Design the seal that grounds a shielded cage to a switch's front panel all the way round and keeps dust out, from -55 to +105 °C. It sits on a nose 14.5 x 25.5 mm, its corners rounded to 0.5, against a metal frame whose front face is 5.35 behind the mouth and whose eight lips reach 0.9 forward, with 18.6 x 29.6 between their inner faces; the panel has an opening of 15.25 x 26.0 centred on the nose, and its inner face comes to rest 3.3 behind the mouth, give or take 0.2. It must stay on the nose by itself until the panel is fitted, and 300,000 are wanted each year.

A closed ring has no gaps for dust or leakage, so this is silicone filled with nickel-graphite, compression-moulded in one piece.

The thickness follows from the panel's scatter. At 2.6 the ring is squeezed 0.55 at the nominal position, or 21%, and between 13 and 29% at the limits, well before the panel could touch the lips.

The opening is 14.1 x 25.1, so the ring is stretched by 0.4 each way and grips the nose. The outside, 18.8 x 29.8, is pinched by at least 0.1 a side between the lips. A bevel, 1.5 across the front and 0.7 deep, leaves a land 0.85 wide next to the nose. The panel's edge meets this land first, on a narrow strip, which keeps the push down. The outer corners are rounded to 3.0 and the back edge to 0.25.

The part in CadQuery (millimetres):

```python
"""Gasket. The origin is the middle of its back face, which lies on the frame 5.35 behind the mouth; +x points to the mouth."""

import math

import cadquery as cq

T = 0.25
BEND_R = 0.25
CORNER = BEND_R + T
PORT_W = 14.0
HEIGHT = 25.5
OUTER = PORT_W / 2 + T
GASKET_L, GASKET_W, GASKET_R, GASKET_STRETCH, GASKET_BEVEL = 2.6, 2.15, 3.0, 0.2, (1.5, 0.7)

outline = (
    cq.Sketch()
    .rect(2 * (OUTER + GASKET_W), HEIGHT + 2 * GASKET_W)
    .vertices()
    .fillet(GASKET_R)
    .reset()
)
opening = (
    cq.Sketch()
    .rect(2 * (OUTER - GASKET_STRETCH), HEIGHT - 2 * GASKET_STRETCH)
    .vertices()
    .fillet(CORNER - GASKET_STRETCH)
    .reset()
)

across, along = GASKET_BEVEL
gasket = (
    cq.Workplane("YZ")
    .placeSketch(outline)
    .extrude(GASKET_L - along)
    .faces("<X")
    .edges()
    .fillet(BEND_R)
)
# The panel meets the narrow land that the bevel leaves; standing 3.3 behind the mouth, it squeezes the gasket by 21%
bevel = (
    cq.Workplane("YZ", origin=(GASKET_L - along, 0, 0))
    .placeSketch(outline)
    .extrude(along, taper=math.degrees(math.atan2(across, along)))
)
gasket = gasket.union(bevel).cut(
    cq.Workplane("YZ").placeSketch(opening).extrude(GASKET_L)
)

result = gasket
```
